- A belt idler on a robot's wrist is fixed by one M4 screw through a slot in a printed plastic arm. This part takes the screw's end on the inner side and moves with it when the belt is tightened.
- Datum: the screw's axis and the plastic face that the part bears on.
- Slot: 4.5 mm wide, with 4 mm of travel each way.
- The part runs in a track 3.9 mm deep and, once printed, 12.4 mm wide across the slot. The turning wrist passes just outside the track.
- The screw reaches 3.2 mm into the track.
- The screw is tightened to 0.4 N m, about 500 N of clamping. Steady pressure on the plastic should stay under 10 MPa.
- The screw is turned from outside, with no access for a spanner behind.
- 150 a year.

An ordinary M4 nut is about 3.2 mm high and 7 mm across flats. Over a 4.5 mm slot it would press on two narrow strips and sink into the plastic.

A rectangular plate does better. At 12 mm across the slot and 8 mm along it, it bears on 8 x (12 - 4.5) = 60 mm², so 500 N gives 8.3 MPa. The 12 mm side also fits the track with 0.2 mm of play each way, which stops the plate from turning when the screw is tightened from outside.

It is 3 mm thick. That gives four turns of M4 thread in steel and leaves 0.9 mm to the track's mouth, so the turning wrist cannot touch it.

The plate is laser-cut from mild steel with 1 mm corners, then drilled and tapped, tumbled and blackened.

CAD program (FreeCAD, mm):

```python
"""Wrist slider. Takes the screw of the wrist belt's idler"""

import FreeCAD as App
import Part
from FreeCAD import Vector

BEARINGS = {"608": (8, 22, 7), "624": (4, 13, 5), "685": (5, 11, 5), "688": (8, 16, 5), "6805": (25, 37, 7), "6807": (35, 47, 7), "6816": (80, 100, 10), "6901": (12, 24, 6)}
IDLER_D = BEARINGS["624"][0]
WRIST_SLIDER = (8, 12)
WRIST_SLIDER_T = 3

width, length = WRIST_SLIDER
slider = Part.makeBox(width, length, WRIST_SLIDER_T, Vector(-width / 2, -length / 2, 0))
corners = [e for e in slider.Edges if e.BoundBox.ZLength > WRIST_SLIDER_T / 2]
slider = slider.makeFillet(1, corners)
slider = slider.cut(Part.makeCylinder(IDLER_D / 2, WRIST_SLIDER_T + 2, Vector(0, 0, -1)))  # M4

result = slider
Part.show(result)
```
